Function: a lever by which the operator tightens and frees the rim clamp of a rotary table.

It fits into the side of a round bolt head. Starting 5.5 mm from the bolt's axis there is a counterbore, 7.6 mm in diameter and 2.5 mm deep, with an M6 thread behind it that runs on for 8.5 mm.

- A 100 N pull must put at least 3.3 N m on the bolt.
- The bolt's axis is 84 mm from the table's axis, and the table's radius is 76 mm. From pointing straight outward, the lever must be free to swing at least 90 degrees either way.
- It must unscrew, so that the clamps can be taken off.
- It is gripped with bare, oily hands, in coolant.
- Each table has two, which makes 3,000 a year.

The ball's centre is 37.5 mm from the bolt's axis, so 100 N gives 3.75 N m. At that length the 13 mm ball meets the table only after 105 degrees of swing. The ball is comfortable to push with a palm.

The rod is 7.5 mm thick and its end sits in the counterbore. Behind the shoulder is an M6 stub, 7.5 mm long, with a thread relief 4.5 mm in diameter so that the shoulder seats fully. That relief is the weakest section. If the counterbore gave no support, 100 N at 36 mm would stress it to 32 × 3,600 N mm / (π × 4.5³) = about 400 MPa. That is too much for free-cutting steel, so the handle is 42CrMo4, bought quenched and tempered. It then yields at 650 MPa or more; soft-annealed bar would yield at about 400 MPa, and won't do.

It is turned from bar in one piece, ball included, then polished and satin chromed to resist coolant.

CAD program (FreeCAD, mm):

```python
"""Clamp handle. Its origin is the shoulder that seats in the bolt's head."""

import FreeCAD as App
import Part
from FreeCAD import Vector

EDGE = 0.5  # usual chamfer
PITCH = {3: 0.5, 4: 0.7, 5: 0.8, 6: 1, 8: 1.25, 10: 1.5, 14: 1, 24: 1.5, 35: 1.5}
BOLT_HEAD_D = 11
HANDLE_D, HANDLE_L, BALL_D = 7.5, 37.5, 13
HANDLE_M, HANDLE_STUB, HANDLE_RELIEF, HANDLE_SUNK = 6, 7.5, 1.6, 2.5  # the handles unscrew, so that clamps and table come off


def relief_d(m):
    return m - 1.5 * PITCH[m]


HANDLE_AT = BOLT_HEAD_D / 2 - HANDLE_SUNK
BALL_Z = HANDLE_L - HANDLE_AT

stub = Part.makeCylinder(HANDLE_M / 2, HANDLE_STUB - HANDLE_RELIEF, Vector(0, 0, -HANDLE_STUB))
end_edges = [e for e in stub.Edges if e.BoundBox.ZMax < -HANDLE_STUB + 0.01]
stub = stub.makeChamfer(EDGE, end_edges)

relief = Part.makeCylinder(relief_d(HANDLE_M) / 2, HANDLE_RELIEF, Vector(0, 0, -HANDLE_RELIEF))
grip = Part.makeCylinder(HANDLE_D / 2, BALL_Z)
ball = Part.makeSphere(BALL_D / 2, Vector(0, 0, BALL_Z))

handle = stub.multiFuse([relief, grip, ball]).removeSplitter()

result = handle
Part.show(result)
```
